- An upright side wall of a robot's hip, on the side away from the motor's output: it carries the idle end of the thigh's level lift axis.
- Six per year, for indoor use.
- All positions from that axis, x back toward the body, y up.
- The thigh brings a fixed brass journal, 4.9 mm across and 3.2 mm long between its shoulder and a nut. The wall must turn freely on it through 160°.
- A 3 mm web stands square to the wall at x = 13.5 mm, with 3 x 3 mm tabs, 3 mm long, at y ±8 mm and a captive M3 nut between them.
- Level plates above and below have their inner faces at y ±17 mm. Each has an open notch in its edge at x = 13.5 mm, 3.2 mm wide and 3 mm deep, through its 3 mm thickness.
- The foot's load is up to 3.7 N; assume that it all comes here.

With 3.7 N on a 4.9 mm journal the pressure is 3.7 / (4.9 x 3) = 0.25 MPa. Plain MDF can run on the brass without a liner. A 3 mm sheet also leaves 0.2 mm of end play on the 3.2 mm journal, and a 5 mm hole gives 0.1 mm of running play.

Round the hole the wall has a 9 mm radius, so 6.5 mm of board surrounds the pivot. It then flares to 34 mm, the full distance between the level plates, and ends 18 mm behind the axis, 3 mm past the web.

One 3 mm tab at the top and one at the bottom enter the plates' notches and lock the corners. Two mortises take the web's tabs, and a single countersunk M3 screw between them holds the wall to the web. It comes off from outside when the leg is serviced.

Routing cuts the outline; small reliefs at tab roots and mortise corners let the square joints close.

The model, in FreeCAD:

```python
"""Hip pivot cheek."""

import math
import FreeCAD as App
import Part
from FreeCAD import Vector

SHEET = 3
PLAY = 0.2  # of a tab in its mortise
TAB = 3
LEAD_IN = 0.3
CORNER_R = 0.6  # inside corners and their reliefs, for a 1 mm router cutter
M3_HOLE = 3.2
HEAD_D = 5.6
SPACER_H = 22
SEAT = 1  # depth by which the motor's bottom is let into the plate that carries it
PLATE_IN = SEAT + SPACER_H  # from the motor's bottom to the inner face of the plate at its output end
HORN_GAP = 4
HIP_FLANGE_T = 2
BUSH_HOLE = 5
FORK_OUT = PLATE_IN + SHEET + HORN_GAP + SHEET
COXA = 27
LOBE_R = 9
HIP_W = FORK_OUT - SEAT + SHEET + HIP_FLANGE_T + SHEET
HIP_IN = HIP_W - 2 * SHEET
WEB_AT, WEB_TABS = COXA / 2, 16
RELIEF = CORNER_R / math.sqrt(2)


def arc(start, middle, end):
    return Part.Arc(Vector(*start), Vector(*middle), Vector(*end)).toShape()


def mortise(length=TAB + PLAY, width=SHEET + PLAY):
    """A square hole with a cutter relief in each corner."""
    x, y, r = length / 2, width / 2, 2 * RELIEF
    edges = [
        arc((-x, -y + r), (-x, -y), (-x + r, -y)),
        Part.makeLine(Vector(-x + r, -y), Vector(x - r, -y)),
        arc((x - r, -y), (x, -y), (x, -y + r)),
        Part.makeLine(Vector(x, -y + r), Vector(x, y - r)),
        arc((x, y - r), (x, y), (x - r, y)),
        Part.makeLine(Vector(x - r, y), Vector(-x + r, y)),
        arc((-x + r, y), (-x, y), (-x, y - r)),
        Part.makeLine(Vector(-x, y - r), Vector(-x, -y + r)),
    ]
    return Part.Face(Part.Wire(edges))


def tab():
    """Stands on an edge along x and points to +y, with a lead-in."""
    x, r = TAB / 2, 2 * RELIEF
    tongue = Part.makePolygon([
        Vector(-x, r),
        Vector(-x, SHEET - LEAD_IN),
        Vector(-x + LEAD_IN, SHEET),
        Vector(x - LEAD_IN, SHEET),
        Vector(x, SHEET - LEAD_IN),
        Vector(x, r),
    ])
    # each relief runs through the corner at the tab's root
    return [arc((-x - r, 0), (-x, 0), (-x, r))] + tongue.Edges + [arc((x, r), (x, 0), (x + r, 0))]


def cheek_outline():
    """The bell that all four cheeks share. They interlock at the corners: a finger on the upright ones, a notch in the level ones."""
    half, back = HIP_IN / 2, COXA - LOBE_R
    root = TAB / 2 + 2 * RELIEF
    flare = math.sqrt(LOBE_R**2 - (2 * LOBE_R - half)**2)  # where the bell's curve meets the long edge
    lean = LOBE_R / math.sqrt(2)

    edges = [
        arc((0, -LOBE_R), (-LOBE_R, 0), (0, LOBE_R)),
        arc((0, LOBE_R), (lean, 2 * LOBE_R - lean), (flare, half)),
        Part.makeLine(Vector(flare, half), Vector(WEB_AT - root, half)),
    ]
    edges += [e.translated(Vector(WEB_AT, half)) for e in tab()]
    edges += Part.makePolygon([
        Vector(WEB_AT + root, half),
        Vector(back, half),
        Vector(back, -half),
        Vector(WEB_AT + root, -half),
    ]).Edges
    edges += [e.rotated(Vector(), Vector(0, 0, 1), 180).translated(Vector(WEB_AT, -half)) for e in tab()]
    edges += [
        Part.makeLine(Vector(WEB_AT - root, -half), Vector(flare, -half)),
        arc((flare, -half), (lean, lean - 2 * LOBE_R), (0, -LOBE_R)),
    ]
    return Part.Face(Part.Wire(Part.sortEdges(edges)[0]))


screw_at = WEB_AT

plate = cheek_outline().extrude(Vector(0, 0, SHEET))
for y in (WEB_TABS / 2, -WEB_TABS / 2):
    plate = plate.cut(mortise().translated(Vector(WEB_AT, y)).extrude(Vector(0, 0, SHEET)))
plate = plate.cut(Part.makeCylinder(BUSH_HOLE / 2, SHEET))
plate = plate.cut(Part.makeCylinder(M3_HOLE / 2, SHEET, Vector(screw_at, 0, 0)))
plate = plate.cut(Part.makeCone(HEAD_D / 2, M3_HOLE / 2, (HEAD_D - M3_HOLE) / 2, Vector(screw_at, 0, 0)))

result = plate
Part.show(result)
```
